Two satellite receivers stand on thin masts above a drone's deck, away from its power leads. Each mast needs a base.

From the deck's top face, on the mast's axis:
- Mast: a 6 mm aluminium rod, whose lower end sits at 15 mm. It is bonded in.
- Deck: 2.5 mm laminate with four 2.9 mm holes on a 20 mm circle. M2.5 screws go in from above, with heads 4.5 mm across and nuts below.
- Two M3 screw heads, 5.5 mm across, stand on the deck 15 mm from the axis, on opposite sides. The four holes lie at 45° to the line through them. All else leaves a radius of 22 mm free.
- The receiver's centre is 160 mm up. Allow a 20 N sideways knock there while batteries are changed.
- Open to rain, dust and pesticide.
- 600 a year.

The knock is the load: 20 N at 160 mm is 3.2 N m at the deck. Spread over four screws it pulls the worst one with under 100 N, so M2.5 is ample. The rod is the weaker member: 20 N × 130 mm above the base's top, on 21 mm³, gives 123 MPa.

The base is turned from 6061-T6 bar. A 12 mm stem rises 30 mm and tapers to 9 mm over its top third. Its 6.1 mm bore is 15 mm deep, two and a half rod diameters, with a thin gap for the adhesive, and stops 15 mm above the deck to set the rod's height.

The flange is 3 mm thick. Only the metal toward the screws works, so it is milled to a cross with arms 7 mm wide and 27 mm over the tips, with 4 mm fillets between them. The screw heads clear the stem by 1.7 mm. The deck's two M3 heads lie between the arms, 4.4 mm clear of them; a round flange 27 mm across would run into them. Anodising protects it outdoors.

The model, in CadQuery:

```python
"""Mast foot."""

import cadquery as cq

CLEAR = {2.5: 2.9, 3: 3.4, 4: 4.5, 5: 5.5}
MAST_D = 6
MAST_FOOT_H = 30
MAST_FOOT_T = 3
MAST_SCREW_R = 10
MAST_SEAT = 15
MAST_STEM = [(4.5, MAST_FOOT_H), (6, MAST_FOOT_H - 10), (6, MAST_FOOT_T)]


cross = (
    cq.Workplane("XY")
    .slot2D(2 * MAST_SCREW_R + 7, 7)
    .extrude(MAST_FOOT_T)
    .union(cq.Workplane("XY").slot2D(2 * MAST_SCREW_R + 7, 7, 90).extrude(MAST_FOOT_T))
    .edges("|Z")
    .edges(cq.selectors.BoxSelector((-4, -4, 0), (4, 4, MAST_FOOT_T)))
    .fillet(4)
    .faces(">Z")
    .workplane(origin=(0, 0, MAST_FOOT_T))
    .polarArray(MAST_SCREW_R, 0, 360, 4)
    .hole(CLEAR[2.5])
)

stem = (
    cq.Workplane("XZ")
    .polyline([(0, MAST_FOOT_T), *MAST_STEM[::-1], (0, MAST_FOOT_H)])
    .close()
    .revolve(360, (0, 0, 0), (0, 1, 0))
)

result = (
    cross.union(stem)
    .faces(">Z")
    .workplane(origin=(0, 0, MAST_FOOT_H))
    .hole(MAST_D + 0.1, MAST_FOOT_H - MAST_SEAT)
)
```
